- Two of these carry a music stand's desk on its tilt axis, one on each side of the middle.
- Datum: the back face of the desk, 1 mm steel sheet. It is plain up to 160 mm above the ledge and 146 mm to each side of the middle; beyond that it is perforated.
- The tilt axis runs parallel to the desk, 41 mm behind the datum and 84 mm above the ledge.
- On each side, a 12 mm pilot, which ends 79 mm off the middle, supports the part. A 30 mm rubber friction washer presses on its inner side, 78 mm off the middle, and a knob on its outer side.
- The knob's lobes reach 21 mm from the axis, and fingers need 15 mm beyond them.
- Load per side: 70 N, and 1.45 N m about the axis.
- 100,000 a year.

Each side needs a flat foot on the desk and an upright ear on the axis, so I bend one angle from 1.5 mm steel DC01.

The foot is 125 mm long and lies within the plain field. It points outward under the knob, and being thin it still leaves over 18 mm for fingers. The ear has a 12.3 mm bore for the pilot. Its tip reaches 15 mm past the axis, so it covers the whole friction washer, and it slopes down to the foot's ends to save sheet.

Three 5 mm rivets in a triangle hold it to the desk. The same three holes are repeated, mirrored, at the other end. Turned half round, the piece fits the other side, so one progressive die makes both.

The nearest holes lie about 7 mm from the bend, far enough not to be drawn oval.

CAD program (CadQuery, mm):

```python
"""Bracket: x = 0 at the desk's middle, y = 0 on the tilt axis, z = 0 on the desk's front face, 1 mm in front of the datum; -z points behind the desk."""

import cadquery as cq

DESK_T = 1
DESK_RIVET_X, DESK_RIVET_Y, DESK_RIVET_PITCH = 107.5, 120, 16.5
AXIS_UP = 84
AXIS_BACK = 42
PILOT_D = 12
PILOT_PLAY = 0.3
BRACKET_T, BRACKET_BEND, BRACKET_EDGE, BRACKET_CORNER = 1.5, 1.5, 10, 5
EAR_X, EAR_R, EAR_TIP, EAR_END = 78, 15, 22, 10
RIVET_HOLE = 5.2
RIVET_GROUP = [(DESK_RIVET_X, DESK_RIVET_Y), (DESK_RIVET_X, DESK_RIVET_Y + DESK_RIVET_PITCH), (DESK_RIVET_X - DESK_RIVET_PITCH, DESK_RIVET_Y)]
BRACKET_HOLES = [(x, end * (y - AXIS_UP)) for end in (1, -1) for x, y in RIVET_GROUP]  # a group at each end, so that one bracket serves both sides
BRACKET_L, BRACKET_X = 2 * (DESK_RIVET_Y + DESK_RIVET_PITCH + BRACKET_EDGE - AXIS_UP), DESK_RIVET_X + BRACKET_EDGE


def ear_outline():
    """The free edge of the bracket's ear, as (along the desk, behind it)."""
    tip = AXIS_BACK + EAR_R
    return [(-BRACKET_L / 2, EAR_END), (-EAR_TIP / 2, tip), (EAR_TIP / 2, tip), (BRACKET_L / 2, EAR_END)]


half, back = BRACKET_L / 2, -DESK_T - BRACKET_T

ear = (
    cq.Workplane("YZ")
    .polyline([(-half, 0), *[(y, -depth) for y, depth in ear_outline()], (half, 0)])
    .close()
    .extrude(BRACKET_X)
    .edges("|X and (not >Z) and (not <Z)").fillet(BRACKET_CORNER)
    .edges("|X and <Z").fillet(EAR_R)
)
pilot = cq.Workplane("YZ").center(0, -AXIS_BACK).circle((PILOT_D + PILOT_PLAY) / 2).extrude(BRACKET_X)

bracket = (
    cq.Workplane("XZ")
    .polyline([(BRACKET_X, -DESK_T), (EAR_X, -DESK_T), (EAR_X, -2 * AXIS_BACK), (EAR_X + BRACKET_T, -2 * AXIS_BACK),
               (EAR_X + BRACKET_T, back), (BRACKET_X, back)])
    .close()
    .extrude(half, both=True)
    .edges(cq.selectors.NearestToPointSelector((EAR_X, 0, -DESK_T))).fillet(BRACKET_BEND + BRACKET_T)
    .edges(cq.selectors.NearestToPointSelector((EAR_X + BRACKET_T, 0, back))).fillet(BRACKET_BEND)
    .edges("|Z and >X").fillet(BRACKET_CORNER)
    .intersect(ear)
    .cut(pilot)
    .faces(">Z").workplane(origin=(0, 0, 0))
    .pushPoints(BRACKET_HOLES)
    .hole(RIVET_HOLE)
)

result = bracket
```
